- Closes the front of a printer, which stands on a storage cabinet, below the printer's door, so that the frame behind is covered.
- Measure y back from the printer's front and z up from its underside.
- Sideways it fills the 512 mm between the left column and the right pillar.
- Below: the floor sheet, top at z 1.5, front edge at y 0.
- Above: the door's lower edge at z 51. The door swings outward and needs a 2 mm gap. Its front is at y 0, and the sill should be flush with it.
- Behind: the fixed door wall, front face at y 14. No open slot may remain between it and the sill.
- No working load, only knocks when prints are lifted out over it. Hands pass its upper front edge, which must not be sharp.
- Indoor workshop; 60 a year.

This is a cover with two faces to close, the front below the door and the ledge behind it. One bend in a strip of 1.5 mm DC01 makes both. The strip is laser-cut, bent, welded to the floor sheet and powder coated.

The front leg stands on the floor sheet and rises from z 1.5 to 49, which leaves the 2 mm gap under the door. Its outer face is at y 0, in line with the door.

The upper leg runs 14 mm back to the door wall, so there is no slot for dust or dropped screws. It also stiffens the long upper edge.

The bend has an inside radius of 1.5 mm, equal to the thickness, and so 3 mm outside. That puts a rounded edge where hands pass, with the cut edge hidden against the wall. It needs no holes.

CAD program (FreeCAD, mm):

```python
"""Sill."""

import math

import FreeCAD as App
import Part
from FreeCAD import Vector

COLUMN_W, PILLAR_X = 312, 824
T = 1.5
SILL_H = 49
JAMB_Y = 14

# Bent sheet, with an inside radius of T
bend_y, bend_z = 2 * T, SILL_H - 2 * T


def bend_point(radius, angle):
    """Point of the section on an arc about the bend's centre."""
    a = math.radians(angle)
    return Vector(COLUMN_W, bend_y + radius * math.cos(a), bend_z + radius * math.sin(a))


outer = [bend_point(2 * T, angle) for angle in (90, 135, 180)]
inner = [bend_point(T, angle) for angle in (180, 135, 90)]
top = Vector(COLUMN_W, JAMB_Y, SILL_H)
under = Vector(COLUMN_W, JAMB_Y, SILL_H - T)
foot_outer = Vector(COLUMN_W, 0, T)
foot_inner = Vector(COLUMN_W, T, T)

section = Part.Wire([
    Part.LineSegment(top, outer[0]).toShape(),
    Part.Arc(*outer).toShape(),
    Part.LineSegment(outer[2], foot_outer).toShape(),
    Part.LineSegment(foot_outer, foot_inner).toShape(),
    Part.LineSegment(foot_inner, inner[0]).toShape(),
    Part.Arc(*inner).toShape(),
    Part.LineSegment(inner[2], under).toShape(),
    Part.LineSegment(under, top).toShape(),
])
sill = Part.Face(section).extrude(Vector(PILLAR_X - COLUMN_W, 0, 0))

result = sill
Part.show(result)
```
